Job: protect a 6 mm light guide where it climbs the outside of a moving rod on a microscope stand.

Two holders on the rod carry the part in eyes of 24.2 mm bore. Measured along the rod, the lower eye runs from 520 to 540 mm and the upper from 833 to 937. Leave the last 30 mm of the upper eye free for the guide's end bush. The lower end must not stick out of its eye.

The guide must not chafe at either end. Someone may grab the part midway and pull with 100 N. It stands in view in an operating theatre and is wiped daily. 200 a year.

A straight cover between two round eyes is simply a length of tube. I saw it from polished stainless 304, 24 × 1.5 mm, and passivate it.

It runs from 520 to 905 mm, so it is 385 mm long. The lower end is flush with its eye, and the upper enters its eye by 72 mm. Both eyes are 0.2 mm wider than the tube, so it is glued into the upper one. Otherwise it would slide down and stick out of the lower eye.

A 100 N pull midway over the free 293 mm gives 100 × 293 / 4 = 7.3 N m. The section has 562 mm³, so the stress is 13 N/mm² and the tube won't kink.

The 21 mm bore takes a standard rubber cable bush at each end, which keeps the light guide off the cut edges.

CAD program (FreeCAD, mm):

```python
"""Guide tube."""

import FreeCAD as App
import Part
from FreeCAD import Vector

HOSE_CLAMP_AT = 885
HOSE_CLIP_AT = 530
GUIDE_D = 24
GUIDE_WALL = 1.5

d = GUIDE_D
wall = GUIDE_WALL
start = HOSE_CLIP_AT - 10
end = HOSE_CLAMP_AT + 20

outside = Part.makeCylinder(d / 2, end - start, Vector(0, 0, start))
bore = Part.makeCylinder(d / 2 - wall, end - start, Vector(0, 0, start))

result = outside.cut(bore)
Part.show(result)
```
